In an epoxy valve, a seal round each needle must be held down and the needle guided. One part does both. Heights are from the shoulder in the valve body on which it is to stop.
- Needle: ground stainless, 5.96 mm in diameter, with a 4 mm stroke.
- The seal is 10 mm outside and 4 mm high. It stands on a floor at −24 and must not be crushed.
- The body's bore is 10 mm from −24 to −15.5, with an M14 × 1.5 thread in the top 11 mm.
- Above the shoulder is a recess, 16.5 mm across and 26 mm deep. The part goes in that way, before the needle.
- Pressure under the seal: 16 bar.
- Two per valve, 240 a year.

Pressure pushes the seal up with π/4 × (10² − 5.96²) × 1.6 = 81 N, which an M14 thread hardly feels. Guiding decides the material: brass runs well on a ground stainless needle and turns quickly.

The bore is 6.02 mm, 0.06 mm over the needle, and guides it along the full 24.8 mm. Bore, nose and thread are cut in one chucking, so they share an axis.

The nose is 9.94 mm in diameter and ends at −19.8. That leaves the seal 0.2 mm of height to spare once the 16 mm head stops on the shoulder, so tightening can't crush it. A relief under the head lets the thread run out and the head seat flat.

The recess leaves no room for a socket round the head. A slot 2.4 mm wide and 2.5 mm deep takes a driver from above.

The model, in CadQuery:

```python
"""Needle gland. Guides a needle and keeps its seal in; it is screwed down on a shoulder, which lies at z = 68 here."""

import cadquery as cq

NEEDLE_D = 5.96
PACKING_D, PACKING_FLOOR, SEAL_W = 10, 44, 4
GLAND_THREAD, GLAND_HEAD, GLAND_SEAT, GLAND_THREAD_L, GLAND_SLOT = 14, (16, 5), 68, 8.5, (2.381, 2.5)

GLAND_NOSE, GLAND_BORE, GLAND_TOP = PACKING_FLOOR + SEAL_W + 0.2, NEEDLE_D + 0.06, GLAND_SEAT + GLAND_HEAD[1]
GLAND_LINE = [(PACKING_D / 2 - 0.4, GLAND_NOSE), (PACKING_D / 2 - 0.03, GLAND_NOSE + 0.5), (PACKING_D / 2 - 0.03, GLAND_SEAT - GLAND_THREAD_L), (GLAND_THREAD / 2 - 1, GLAND_SEAT - GLAND_THREAD_L),
              (GLAND_THREAD / 2, GLAND_SEAT - GLAND_THREAD_L + 1), (GLAND_THREAD / 2, GLAND_SEAT), (GLAND_HEAD[0] / 2, GLAND_SEAT), (GLAND_HEAD[0] / 2, GLAND_TOP)]
GLAND_RELIEF = (GLAND_THREAD - 2.2, GLAND_SEAT - 2.3, GLAND_SEAT)


def thread_relief(d, start, end):
    return cq.Workplane("XY", origin=(0, 0, start)).circle(d).circle(d / 2).extrude(end - start)


slot = cq.Workplane("XY", origin=(0, 0, GLAND_TOP - GLAND_SLOT[1])).rect(GLAND_SLOT[0], 2 * GLAND_HEAD[0]).extrude(GLAND_SLOT[1])

gland = (
    cq.Workplane("XZ")
    .polyline([(GLAND_BORE / 2, GLAND_NOSE), *GLAND_LINE, (GLAND_BORE / 2, GLAND_TOP)])
    .close()
    .revolve(360, (0, 0, 0), (0, 1, 0))
    .cut(thread_relief(*GLAND_RELIEF))
    .cut(slot)
)

result = gland
```
